Needed: the tread for the only driven wheel of a warehouse pallet truck, 300 a year plus spares. It goes on a steel rim 183 mm in diameter and 94 mm wide, which has six grooves, 7 mm wide and 1.5 deep, centred 9.5, 23.5 and 37.5 mm either side of its middle. The axle is 105 mm above a dry concrete floor, and a steel plate passes 111 mm above the axle. The wheel carries up to 8 kN, turns at 125 rpm, brakes with 288 N m and is often steered on the spot under load. Rim and tread are replaced together.

Steering on the spot grinds the tread across the floor, so wear and grip decide the material: polyurethane rubber of 92 Shore A, cured in a hot mould straight on to the rim.

The axle's height fixes the outside at 210 mm, which leaves 13.5 mm of tread and 6 mm of air under the plate above. The tread takes the rim's full 94 mm to spread the 8 kN. Its outer edges are rounded to 6 mm, since a sharp edge would be the first to tear when the wheel turns on the spot.

Inside, the rubber fills the six grooves. They key it against being pushed sideways off the rim, while the bond holds it against turning. Braking loads that bond mainly above the patch that touches the floor, roughly 80 by 30 mm: 288 N m at 105 mm is 2,740 N over 2,400 mm², or 1.1 MPa. A sound bond to primed steel bears several times that.

The part in CadQuery (millimetres):

```python
"""Drive tyre."""

import cadquery as cq

WHEEL_D = 210
WHEEL_W = 94
RIM_D = 183


def symmetric(half):
    """A turned profile that is the same above and below z = 0."""
    return half + [(r, -z) for r, z in half[::-1]]


def ribbed(d, half):
    """The upper half of a tyre's seat, from its edge inward; grooves key the tread on."""
    return [corner for z in range(int(half) - 6, 7, -14) for corner in ((d / 2, z), (d / 2 - 1.5, z), (d / 2 - 1.5, z - 7), (d / 2, z - 7))]


tyre = (
    cq.Workplane("XZ")
    .polyline(symmetric([*ribbed(RIM_D, WHEEL_W / 2)[::-1], (RIM_D / 2, WHEEL_W / 2), (WHEEL_D / 2, WHEEL_W / 2 - 1)]))
    .close()
    .revolve(360, (0, 0), (0, 1))
    .edges(cq.selectors.RadiusNthSelector(-1))
    .fillet(6)
)

result = tyre
```
